When an oven's lifting door is shut, this part must hold down the plungers of two safety switches beside it; it rides on the flat top of the door's steel cover, rises 150 mm with it, and 200 are needed a year. Measured left from the cover's end and forward from the oven's front plate, the plungers stand 51 mm left, 5 and 15 mm forward, and must be pressed down level with the cover's top with about 5 N each, while the cover's top spans 2 to 33 mm forward. On the way lie a door guide, 2 to 22 mm left and 8 mm thick, with a screw head 3.5 mm high on it that this part passes as it rises, and a guard sheet, 23.5 to 25 mm left, with a slot that is open at the top and leaves 18.5 to 29.5 mm forward.

The plungers have to end level with the cover's top, so a flat plate welded onto that top has its underside at the right height without any setting. I cut it from 2 mm stainless steel, 103 mm long, with 45 mm of it on the cover.

Its outline follows the obstacles. Past the guide the plate keeps 13 mm off the oven's front, 5 mm clear of the guide and 1.5 mm clear of the screw head on it. In the guard's slot it narrows to a neck 8 mm wide, with 1.5 mm free on each side. Beyond that it widens to 26 mm and covers both plungers.

The neck is the weak place: 10 N at about 30 mm would bend a flat 8 x 2 mm strip to about 56 MPa. An upright flange along the front edge, 16 mm high overall, brings that to about 4 MPa, and the open slot lets it rise. The plungers lie 12 and 22 mm behind the flange, so they also twist the neck: 5 N on each makes 170 N mm, or about 6 MPa in shear. Stainless steel yields at about 200 MPa, so both are small.

The part in FreeCAD (millimetres):

```python
"""Striker. Reaches from the door round its guide and through the guard to the primary and the monitor switch.

Drawn where it sits in the whole machine with the oven's door shut: x runs to the right, y backward, z up.
The cover's end lies at x = 1030, the oven's front plate at y = 490 and the cover's top at z = 1091.
"""

import math
import FreeCAD as App
import Part
from FreeCAD import Vector


def onward(start, size):
    return (min(start, start + size), max(start, start + size))


def inset(span, by):
    return (span[0] + by, span[1] - by)


def length(span):
    return span[1] - span[0]


DECK = 958  # the level on which the bowl travels
HATCH_T = 1.5
OVEN_Y = 490
GATE_T = 2
GATE_H = 160
GUIDE_T = 8
CHOKE_MARGIN = 2
CHOKE_Z = inset(onward(DECK - 25, GATE_H), CHOKE_MARGIN)
STRIKER_X, STRIKER_Y, STRIKER_H, STRIKER_NECK = (972, 1075), (462, OVEN_Y - 2), 16, 8
GUARD_SIDE, GUARD_PLAY = onward(1005, HATCH_T), 1.5


def window(x, y, z):
    return Part.makeBox(length(x), length(y), length(z), Vector(x[0], y[0], z[0]))


def angle(t, x, y, z):
    """Sheet of thickness t with a floor at the low z and a side bent up at the low y, of inside radius t."""
    outer = 2 * t
    cy, cz = y[0] + outer, z[0] + outer
    point = lambda v, w: Vector(x[0], v, w)
    bend = lambda radius: point(cy - radius * math.sqrt(0.5), cz - radius * math.sqrt(0.5))
    profile = Part.Wire([
        Part.LineSegment(point(y[1], z[0]), point(cy, z[0])).toShape(),
        Part.Arc(point(cy, z[0]), bend(outer), point(y[0], cz)).toShape(),
        Part.LineSegment(point(y[0], cz), point(y[0], z[1])).toShape(),
        Part.LineSegment(point(y[0], z[1]), point(y[0] + t, z[1])).toShape(),
        Part.LineSegment(point(y[0] + t, z[1]), point(y[0] + t, cz)).toShape(),
        Part.Arc(point(y[0] + t, cz), bend(t), point(cy, z[0] + t)).toShape(),
        Part.LineSegment(point(cy, z[0] + t), point(y[1], z[0] + t)).toShape(),
        Part.LineSegment(point(y[1], z[0] + t), point(y[1], z[0])).toShape(),
    ])
    return Part.Face(profile).extrude(Vector(length(x), 0, 0))


z, neck = onward(CHOKE_Z[1], GATE_T), inset(GUARD_SIDE, -2 * GUARD_PLAY)
p = angle(GATE_T, STRIKER_X, STRIKER_Y, onward(CHOKE_Z[1], STRIKER_H))
p = p.cut(window((neck[0], STRIKER_X[1]), onward(OVEN_Y, -GUIDE_T - 5), z))
p = p.cut(window(neck, (STRIKER_Y[0] + STRIKER_NECK, OVEN_Y), z))

result = p.removeSplitter()
Part.show(result)
```
